At a small robot's shoulder, this part carries the arm. It turns with one servo in the torso and holds the axis of a second, which lifts the arm sideways through 170°. The torso servo's hub has its face 20.5 mm from the lifting axis, at right angles to it, with four M2 threads on a 14 mm circle and a centre screw whose head is 6.9 mm across and 1.65 high. The arm's servo has a hub on each side, faces 19.5 mm from the middle, with the same threads and a centre screw whose head is no larger; only one of them drives. The arm's shell turns within 17.5 mm of the lifting axis on the torso side. Each servo gives 2.5 N m moving and 3.4 stalled. The arm reaches 207 mm and often hits the floor in falls. Make 2,000 a year.

Only 3 mm lies between the torso hub's face and the turning arm, and the base has to fit there with its screws. I make it 2 mm thick and countersink the four screws from inside. An 8 mm hole swallows the centre screw's head. That leaves 1 mm to the arm.

The arm's torque enters through one cheek and twists the base. At 25 mm wide, 3T/(bt²) = 3 x 3400/(25 x 4) = 102 MPa at a stall, just under the roughly 110 MPa shear yield of 5052-H32. In 1.5 mm sheet even the moving torque would give 133 MPa.

The rest is a U with two bends, laser-cut with no tool. The cheeks lie on the outer faces of the arm's hubs, 39 mm apart inside, and end in a 12.5 mm radius about the axis. Both cheeks are alike, so one shape serves both shoulders.

CAD program (CadQuery, mm):

```python
"""Shoulder fork. Drawn base up."""

import cadquery as cq

FORK_T = 2  # this fork's sheet, whose base twists under a servo's whole torque
M2_CLEAR = 2.2
M2_SINK = 4.4
SINK_HOLE = 2.4
STANDARD_HALF = 15
HORN_CIRCLE = 14
LOW = 4.5
CHEEK_HOLE = 8
ARM_SPAN = STANDARD_HALF + LOW
SHOULDER_FORK = 20.5
SHOULDER_CHEEK_R = 12.5


def horn_holes(body, plane):
    """Four screws on the horn's circle, and a way through to its centre screw."""
    return (
        body.copyWorkplane(cq.Workplane(plane))
        .pushPoints([(0, 0)])
        .hole(CHEEK_HOLE)
        .polarArray(HORN_CIRCLE / 2, 0, 360, 4)
        .hole(M2_CLEAR)
    )


def roll_fork(depth, radius, fore, aft):
    """A U about the y axis: its base's outside `depth` above it, its cheeks at -fore and aft."""
    outside = (
        cq.Workplane("XZ", origin=(0, aft + FORK_T, 0))
        .moveTo(-radius, 0)
        .lineTo(-radius, depth)
        .lineTo(radius, depth)
        .lineTo(radius, 0)
        .threePointArc((0, -radius), (-radius, 0))
        .close()
        .extrude(fore + aft + 2 * FORK_T)
        .edges("|X and >Z")
        .fillet(2 * FORK_T)
    )
    inside = (
        cq.Workplane("XY", origin=(0, (aft - fore) / 2, depth - FORK_T))
        .box(4 * radius, fore + aft, depth + 2 * radius, centered=(True, True, False))
        .translate((0, 0, -depth - 2 * radius))
        .edges("|X and >Z")
        .fillet(FORK_T)
    )
    cheek = cq.Plane(origin=(0, -fore - FORK_T, 0), xDir=(1, 0, 0), normal=(0, -1, 0))
    return horn_holes(outside.cut(inside), cheek)


def sunk_horn_holes(body, inside):
    """A fork's base on a horn, with the screws flush inside."""
    return (
        body.copyWorkplane(cq.Workplane(inside))
        .pushPoints([(0, 0)])
        .hole(CHEEK_HOLE)
        .polarArray(HORN_CIRCLE / 2, 0, 360, 4)
        .cskHole(SINK_HOLE, M2_SINK, 90)
    )


fork = roll_fork(SHOULDER_FORK, SHOULDER_CHEEK_R, ARM_SPAN, ARM_SPAN)
base = cq.Plane(origin=(0, 0, SHOULDER_FORK - FORK_T), xDir=(1, 0, 0), normal=(0, 0, -1))

result = sunk_horn_holes(fork, base)
```
